At the eye end of a telescope's sliding tube, one part must receive the screwed-on eyecup and locate the eyepiece. Datum: the tube's rear end face, plus toward the eye.

- Tube: 36 mm outside, 34.8 mm bore. A guide with a 36.1 mm bore is slid on over this end during assembly.
- Eyecup: M32 x 0.5 spigot whose tip reaches -5; its flange face is at +1.
- Eyepiece: a flange 31.4 mm across and 1.5 mm thick, to be clamped between the spigot's tip and this part. Its front face sits at -6.5.
- Air holes in that flange reach out to 26.9 mm diameter and must stay open.
- Load: a 100 N pull through the eyecup.
- Quantity: 200 a year.

The guide has to pass over this end, so nothing may exceed the tube's own 36 mm. The bush therefore goes inside: a 34.7 mm body lapping the bore by 7.5 mm, with a 35.9 mm rim that seats on the tube's end. Soldered, it carries the pull at 100 / (pi x 34.7 x 7.5) = 0.12 MPa.

Inside is the M32 x 0.5 thread, run 0.5 mm past the spigot's tip. Beyond it, at -6.5, is a ledge where the eyepiece flange lands. The ledge is bored 29.2 mm, which supports the flange by 1.1 mm all round and leaves its air holes open.

The rim stops at +0.8, 0.2 mm short of the eyecup's flange. Without that gap the eyecup could bottom on the bush and leave the eyepiece loose. It is turned from C360 brass and soldered in before the glass is fitted.

The model, in CadQuery:

```python
"""Eye bush. Its z axis points toward the eye, with z = 0 at the eyecup's flange face, so the tube's end is at z = -1."""

import cadquery as cq

PLAY = 0.1
PITCH = 0.5
BUSH_THREAD = 32
SPARE = 0.5  # an inside thread runs this far past the tip of its mate
DRAW_D = 36
DRAW_WALL = 0.6
BUSH_L, BUSH_RIM, EYECUP_SPIGOT_L, EYECUP_BORE = 8.5, 1, 6, 29.2
BUSH_GAP = 0.2  # the eyecup stands off the bush, so that its spigot clamps the eyepiece
EYEPIECE_FLANGE_T = 1.5
DRAW_BORE = DRAW_D - 2 * DRAW_WALL
EYEPIECE_SEAT = -EYECUP_SPIGOT_L - EYEPIECE_FLANGE_T


def minor(d, pitch=PITCH):
    """The bore in which a thread is cut."""
    return d - pitch


lap = DRAW_BORE - PLAY
bush = (
    cq.Workplane("XY", origin=(0, 0, -BUSH_L))
    .circle(lap / 2)
    .extrude(BUSH_L - BUSH_RIM)
    .faces("<Z").edges().chamfer(0.3)
    .faces(">Z").workplane()
    .circle((DRAW_D - PLAY) / 2)
    .extrude(BUSH_RIM - BUSH_GAP)
    .faces(">Z").edges().chamfer(0.5)
    .faces(">Z").workplane()
    .hole(EYECUP_BORE)
    .faces(">Z").workplane()
    .hole(minor(BUSH_THREAD), -BUSH_GAP - EYEPIECE_SEAT)
    .faces(">Z").workplane()
    .hole(BUSH_THREAD, EYECUP_SPIGOT_L + SPARE - BUSH_GAP)
)

result = bush
```
